- Carries a controller's circuit board and its cover above a steel deck. Datum: deck face at the cover's middle; x to the inlet, y to the back, z up.
- Deck: M3 threads at x = -41 and 37.5, y = ±5.5.
- Board: upright, rear face at y = 7.85, solder pins 1.4 mm behind it. Fixings, M3, at (x, z) = (±32, 33), (±32, 78) and, under the cable plug, (±16.65, 76.8).
- Cover, inside: x = ±49, y = ±15, z = 86.2. One M4 screw enters each end at y = -2.5, z = 79.5.
- Outlet end: a 2.54 × 7.62 mm coil plug passes at y = 5, z = 73.2.
- Inlet end: a screwdriver enters through the cover's 4 mm hole at y = -2.5, z = 45.
- Keep clear a sensor: x = -36.5 to 26.5, y = -12.5 to 12, up to z = 24.
- Load: the cable is plugged and pulled by hand from above.
- Indoor air; 1,500 a year.

One sheet can hold board, plug and cover, so I laser-cut it from 1.5 mm mild steel and make four bends: a back wall, two end walls and two feet turned inward. Mild steel takes weld nuts and clinched standoffs; zinc protects it.

- **Back wall:** its faces are at y = 12.35 and 13.85, between the sensor and the cover. It leaves 4.5 mm behind the board for the solder pins. Six 4.2 mm holes take the standoffs, two of them at the plug, so cable forces go straight into steel.
- **End walls:** 97.4 mm over the outside, 0.3 mm short of the cover at each end, so the cover's screws hardly bend it. A 5 mm hole in each is for an M4 weld nut.
- **Openings:** 4.6 × 9 mm for the coil plug, and 5.6 mm for the screwdriver, 0.8 mm larger all round than the cover's hole.
- **Bends:** the back wall starts 4.5 mm above the deck and the feet are 22 mm wide, so the bends never meet. Holes stay 3 mm clear of them.

The part in build123d (millimetres):

```python
"""Bracket."""

from build123d import *

M2_5 = (2.5, 0.45)
M3 = (3, 0.5)
M4 = (4, 0.7)
UNF_10 = (4.83, 0.794)
UNF_QUARTER = (6.35, 0.907)
CLEAR = {M2_5: 2.9, M3: 3.4, M4: 4.5, UNF_10: 5.2, UNF_QUARTER: 6.7}
CORNER = 1
COVER_L = 100
COVER_T = 1
COVER_SCREW_Y, COVER_SCREW_Z = -2.5, 79.5
D_W = 12.5
D_POSTS = 33.3
D_SETBACK = 11.7
D_FACE = 88.5
WAY = 2.54
COIL_PLUG_Z = 73.2
WINDOW_PLAY = 0.8
BOARD_T = 1.6
BOARD_Y = D_W / 2
BOARD_SCREWS = [(x, z) for x in (-32, 32) for z in (33, 78)]
D_SCREWS = [(x * D_POSTS / 2, D_FACE - D_SETBACK) for x in (-1, 1)]
ZERO_Y, ZERO_Z, ZERO_D = -2.5, 45, 4
SHEET, BEND_R, STANDOFF_L, STANDOFF_D, WELD_NUT_HOLE = 1.5, 1.5, 6, 4.2, 5
FOOT_XS, FOOT_W, EAR, WALL_Y, BACK_Z, PLUG_WINDOW = (-41, 37.5), 22, 4.2, -12, 4.5, (4.6, 9)
FOOT_SCREWS = [(x, y) for x in FOOT_XS for y in (-5.5, 5.5)]
BRACKET_L, BRACKET_H, BRACKET_Y = COVER_L - 2 * COVER_T - 0.6, COVER_SCREW_Z + EAR, BOARD_Y + BOARD_T + STANDOFF_L

outer, end = BEND_R + SHEET, BRACKET_L / 2
with BuildPart() as bracket:
    with BuildSketch(Plane.XY.offset(BRACKET_H)):  # back and end walls
        with BuildLine():
            FilletPolyline((-end, WALL_Y), (-end, BRACKET_Y), (end, BRACKET_Y), (end, WALL_Y), radius=outer)
            offset(amount=SHEET, side=Side.RIGHT)
        make_face()
    extrude(amount=BACK_Z - BRACKET_H)
    for wall, tip, side in ((-end, FOOT_XS[0] + EAR, Side.LEFT), (end, FOOT_XS[1] - EAR, Side.RIGHT)):
        with BuildSketch(Plane.XZ.offset(-WALL_Y)):  # foot
            with BuildLine():
                FilletPolyline((wall, 2 * outer), (wall, 0), (tip, 0), radius=outer)
                offset(amount=SHEET, side=side)
            make_face()
        extrude(amount=-FOOT_W)
    with BuildSketch(Plane.YZ), Locations((BOARD_Y - WAY / 2, COIL_PLUG_Z)):
        RectangleRounded(*PLUG_WINDOW, CORNER)
    extrude(amount=-end, mode=Mode.SUBTRACT)
    with Locations(Plane.XZ), Locations(*BOARD_SCREWS, *D_SCREWS):
        Hole(STANDOFF_D / 2)
    with Locations(Plane.YZ.offset(end)):
        with Locations((COVER_SCREW_Y, COVER_SCREW_Z)):
            Hole(WELD_NUT_HOLE / 2)
        with Locations((ZERO_Y, ZERO_Z)):
            Hole(ZERO_D / 2 + WINDOW_PLAY, SHEET)
    with Locations(*FOOT_SCREWS):
        Hole(CLEAR[M3] / 2, SHEET)

result = bracket.part
```
